Between a servo's motor and its second gear runs this double gear, free on a fixed Ø1.5 steel pin. Heights in mm from the top of the Ø3.4 boss that it bears on.
- Driven by a 12-tooth brass pinion: module 0.3, 20°, shift +0.35, 8.4 from the pin, from −1.7 to −0.1. Reduction 44:12, backlash 0.06, half of it from this gear.
- Drives a 48-tooth PA6-GF30 wheel: module 0.3, 20°, shift −0.35, 9.0 away on the same side, from 1.3 to 3.3. Reduction 48:12, backlash 0.05, half from this gear.
- The wheel's wide tips need extra root room.
- Floor at −1.7; nothing beyond 7.0 from the pin.
- The next gear on the pin rests on this one at 3.7; it and the boss are PA6-GF30 too.
- 14 mN m at stall; 5,200 rpm, greased, reversing.
- 20,000 a year.

At 5,200 rpm friction and inertia matter more than strength: 14 mN m puts only 8 N on the small teeth. Unfilled acetal runs well on steel and brass, is light, and moulds both sets of teeth in one piece. The 48-tooth wheel, the boss and the next gear are glass-filled, though, and their fibres can wear acetal; grease and the low load help, but the wear on the small teeth and the end faces is still to be tested.

The driving pinion lies below the boss's top, so the wheel has to hang down round the boss. A 3.9 mm recess lets it do so, and the recess's floor is the running face. An 8.6 mm hub keeps material above that recess and stops at 0.9, under the neighbouring wheel. The bore is then 3.7 mm long, reamed to 1.53 for free running.

A second recess, 7.4 across and 0.6 deep, hides the gate's stub from the floor, which is only 0.3 mm away. The upper teeth are cut 1.33 modules deep for the wheel's wide tips, and 0.74 mm remains between root and bore.

CAD program (CadQuery, mm):

```python
"""First gear. z = 0 is its underside, 1.4 below the boss's top; the constants ending in _Z and _TOP are heights in the servo."""

from math import acos, cos, pi, radians, sin, tan
import cadquery as cq

FINE_LEAD_IN = 0.15
STAGES = [(0.3, 12, 44), (0.3, 12, 48), (0.45, 10, 30), (0.6, 10, 26)]
TOOTH_FORMS = [(20, 0.35, 0.06), (20, 0.35, 0.05), (25, 0.2, 0.05), (25, 0.2, 0.08)]
PINION_THINNING = [0.03, 0.025, 0.015, 0.015]  # each pinion's share of the backlash; its wheel gives the rest
DEDENDUM, DEEP_DEDENDUM = 1.25, 1.33  # in modules; the first gear's pinion leaves more room for its wheel's wide tips
FIRST_Z = 20.1
THIRD_Z = 25.2
FACE_WIDTHS = [1.2, 2, 2.9, 4.4]
FIRST_HUB_D = 8.6
FIRST_HUB_TOP = 22.4
GEAR_BORE = 1.53
HUB_RECESS_D = 3.9
CENTRE_BOSS_TOP = 21.5
GATE_WELL_DEPTH = 0.6
FIRST_RECESS_D = 7.4


def cored_hole(d, mouth, floor, lead_in):
    """A hole upward from its mouth, with a lead-in there."""
    r = d / 2
    return (
        cq.Workplane("XZ")
        .polyline([(0, mouth), (r + lead_in, mouth), (r, mouth + lead_in), (r, floor), (0, floor)])
        .close()
        .revolve(360, (0, 0), (0, 1))
    )


def polar(r, angle):
    return r * cos(angle), r * sin(angle)


def gear_outline(module, teeth, pressure_angle, shift, thinning, first_tooth, dedendum=DEDENDUM):
    """Involute teeth, each flank in two arcs, with round roots; the first one points at the angle first_tooth."""
    pressure = radians(pressure_angle)
    pitch = module * teeth / 2
    base, tip, root = pitch * cos(pressure), pitch + module * (1 + shift), pitch - module * (dedendum - shift)
    foot = max(base, root + module / 4)
    low, knee, high = (foot + (tip - foot) * part for part in (0.1, 0.3, 0.6))

    def half(r):
        roll = acos(base / r)
        return (pi / 2 + 2 * shift * tan(pressure) - thinning / module) / teeth + tan(pressure) - pressure - tan(roll) + roll

    step = 2 * pi / teeth
    start = radians(first_tooth)
    outline = cq.Workplane("XY").moveTo(*polar(foot, start - half(foot)))
    for a in (start + k * step for k in range(teeth)):
        outline = (
            outline
            .threePointArc(polar(low, a - half(low)), polar(knee, a - half(knee)))
            .threePointArc(polar(high, a - half(high)), polar(tip, a - half(tip)))
            .threePointArc(polar(tip, a), polar(tip, a + half(tip)))
            .threePointArc(polar(high, a + half(high)), polar(knee, a + half(knee)))
            .threePointArc(polar(low, a + half(low)), polar(foot, a + half(foot)))
            .threePointArc(polar(root, a + step / 2), polar(foot, a + step - half(foot)))
        )
    return outline.close()


def pinion_outline(stage, toward, dedendum=DEDENDUM):
    """The pinion of a stage, a tooth toward its wheel."""
    module, teeth, _ = STAGES[stage]
    pressure_angle, shift, _ = TOOTH_FORMS[stage]
    return gear_outline(module, teeth, pressure_angle, shift, PINION_THINNING[stage], toward, dedendum)


def wheel_outline(stage, toward):
    """The wheel of a stage, a gap toward its pinion."""
    module, _, teeth = STAGES[stage]
    pressure_angle, shift, backlash = TOOTH_FORMS[stage]
    return gear_outline(module, teeth, pressure_angle, -shift, backlash - PINION_THINNING[stage], toward + 180 / teeth)


bore = GEAR_BORE

# Lowest gear on the centre pin; the recess in its hub bears on the deck's boss
gear = (
    wheel_outline(0, -90).extrude(FACE_WIDTHS[0])
    .union(cq.Workplane("XY").circle(FIRST_HUB_D / 2).extrude(FIRST_HUB_TOP - FIRST_Z))
    .union(pinion_outline(1, -90, DEEP_DEDENDUM).extrude(THIRD_Z - FIRST_Z))
    .cut(cq.Workplane("XY").circle(FIRST_RECESS_D / 2).extrude(GATE_WELL_DEPTH))
    .cut(cq.Workplane("XY").circle(HUB_RECESS_D / 2).extrude(CENTRE_BOSS_TOP - FIRST_Z))
    .cut(cored_hole(bore, CENTRE_BOSS_TOP - FIRST_Z, THIRD_Z - FIRST_Z, FINE_LEAD_IN))
)

result = gear
```
